Each corner of a low-cost quadcopter teaching kit needs a support for one motor, 12,000 a year, and two corners mirror the other two. From the motor's axis, x outward, the root lies between flat plates ending at x -82, takes M3 screws at (-88.5, -5.6) and (-87.3, 2.4), passes an M3 board screw at (-95.9, -4.7), slides in lengthwise past a 5.7 mm screw head at (-83.3, -12.6), and meets its neighbours on planes through (-110.0, -3.1) at 38.5° and -51.5° to x; a 29 × 10 mm landing pad sticks to its underside, centred at x -34.5. The motor is up to 28 mm across, with M3 holes on 16 or 19 mm circles and a 7 mm shaft clip; it pulls up with 14 N and should rise 1 mm at most in flight, though most kits stay on the bench.

Low cost and bench use point to phenolic laminate, drilled and routed from 4.5 mm sheet. One outline serves all corners, turned over for the mirrored ones, so the screw holes are chamfered on both faces.

The shank is 12 mm wide and widens towards the root. At 14 N the section through the two screw holes sees at most 14 × 88 / (9.5 × 4.5² / 6) ≈ 38 MPa, against about 130 MPa. The motor rises 14 × 82³ / (3 × 7,000 × 91) ≈ 4 mm from the arm's bending alone, over the flight limit. Arms that fly need carbon-epoxy sheet.

The root ends in two faces, each 0.05 mm short of its plane, so neighbours butt without jamming. Its screw holes are reamed to 3 mm, and an open 6.1 mm notch passes the screw head. Four radial slots, 3.2 mm wide, cover both motor circles round an 8 mm bore. The rim's 17 mm radius stands 3 mm outside the motor, except at two notches.

The model, in build123d:

```python
"""Arm. One outline for all four corners: the neighbouring arm is the same piece turned over."""

import math
from build123d import *

ARM_T = 4.5
MOTOR_X, MOTOR_Y = 66, 88  # the seats of the four rotor axes: 220 across the diagonal, 5 between 127 mm propellers
ARM_HEADING = 51.5
STACK, SMALL_STACK = 30.5, 20  # the standard flight-controller squares
INNER_NUT, OUTER_NUT = (STACK / 2, STACK / 2), (9.8, 21.2)
MID_POST_X = 24
POST_Y = 15
DECK_HOLE, LEAD_IN = 3.2, 0.3
ROOT_HOLE = 3  # reamed H7: the arm's two M3 6g screws, 0.02 to 0.13 under size, are its dowels
SHANK_W = 12
GUARD_R, GUARD_ANGLE = 17, 80  # the rim that takes a crash before the motor does
NOTCH_AT, NOTCH_ANGLE, NOTCH_R, NOTCH_EDGE_R = 16.5, 33.5, 2.75, 1.5
NECK = [(-17, SHANK_W / 2, 4), (-7.5, 12.6, 12), (-0.8, 13.3, 2)]  # x, y, corner radius
GUARD_CORNER_R = 3
MOTOR_BORE, MOTOR_PCD, MOTOR_SLOT_W, MOTOR_SLOT_ANGLE = 8, (16, 19), 3.2, 45  # the standard 16 and 19 mm M3 motor patterns
FLARE_X, FLARE_R, FLARE_END = -65, 10, (26.5, 16)  # the end is in the frame's x and y
HORN_R, HORN_ROOT_R = 4.8, 1.5
HEAD_ROOM = 6.1  # open notch that runs on the standoff screw's head as the arm slides in
HORN_TIP_R = 0.5
BUTT_GAP, ROOT_R = 0.1, 1  # the pointed root butts on both its neighbours, with room for the scatter of both faces


def polar(radius, angle):
    return radius * math.cos(math.radians(angle)), radius * math.sin(math.radians(angle))


def on_arm(x, y):
    """A place of the frame in the coordinates of the rear far arm."""
    v = Vector(x - MOTOR_X, y - MOTOR_Y).rotate(Axis.Z, -ARM_HEADING)
    return v.X, v.Y


def round_corners(sketch, corners):
    """Rounds the vertex nearest to each (x, y, radius) of the sketch that is being built."""
    for x, y, radius in corners:
        if radius:
            fillet(sketch.vertices().sort_by_distance((x, y, 0))[0], radius)


post_x, post_y = on_arm(MID_POST_X, POST_Y)
slope, half_gap = math.tan(math.radians(ARM_HEADING)), BUTT_GAP / 2
tip_x, tip_y = on_arm(half_gap, half_gap)
root_y = post_y + HEAD_ROOM / 2
root = [
    (tip_x + (SHANK_W / 2 - tip_y) * slope, SHANK_W / 2, ROOT_R),
    (tip_x, tip_y, ROOT_R),
    (tip_x + (tip_y - root_y) / slope, root_y, ROOT_R),
    (post_x, root_y, 0),
]
flare = [(*on_arm(*FLARE_END), 0), (FLARE_X, -SHANK_W / 2, FLARE_R)]
guard_x, guard_y = polar(GUARD_R, GUARD_ANGLE)
corners = [(guard_x, guard_y, GUARD_CORNER_R), *reversed(NECK), *root, *flare, *[(x, -y, r) for x, y, r in NECK], (guard_x, -guard_y, GUARD_CORNER_R)]
notches = [polar(NOTCH_AT, side * NOTCH_ANGLE) for side in (1, -1)]
notch_half = math.degrees(NOTCH_R / GUARD_R)
with BuildPart() as arm:
    with BuildSketch() as outline:
        with BuildLine():
            Polyline([c[:2] for c in corners])
            ThreePointArc((guard_x, -guard_y), (GUARD_R, 0), (guard_x, guard_y))
        make_face()
        with Locations(notches):
            Circle(NOTCH_R, mode=Mode.SUBTRACT)
        with Locations((post_x, post_y)):
            Circle(HORN_R)
            Circle(HEAD_ROOM / 2, mode=Mode.SUBTRACT)
        with Locations((post_x, root_y)):
            Rectangle(2 * HORN_R, 3 * HORN_R, align=(Align.MAX, Align.MAX), mode=Mode.SUBTRACT)
        round_corners(outline, corners)
        round_corners(outline, [(*polar(GUARD_R, side * NOTCH_ANGLE + way * notch_half), NOTCH_EDGE_R) for side in (1, -1) for way in (1, -1)])
        round_corners(outline, [(post_x + HORN_R, post_y, HORN_ROOT_R), (post_x, post_y - HORN_R, HORN_TIP_R), (post_x, post_y - HEAD_ROOM / 2, HORN_TIP_R)])
    extrude(amount=ARM_T)
    with BuildSketch():  # motor seat
        Circle(MOTOR_BORE / 2)
        with PolarLocations(sum(MOTOR_PCD) / 4, 4, start_angle=MOTOR_SLOT_ANGLE):
            SlotCenterToCenter((MOTOR_PCD[1] - MOTOR_PCD[0]) / 2, MOTOR_SLOT_W)
    extrude(amount=ARM_T, mode=Mode.SUBTRACT)
    with Locations(on_arm(*INNER_NUT), on_arm(*OUTER_NUT)):
        Hole(ROOT_HOLE / 2)
    chamfer(arm.edges(Select.LAST).filter_by(GeomType.CIRCLE), LEAD_IN)  # on both faces, as either may meet the screws
    with Locations(on_arm(SMALL_STACK / 2, SMALL_STACK / 2)):  # passage for a small stack's screw
        Hole(DECK_HOLE / 2)

result = arm.part
```
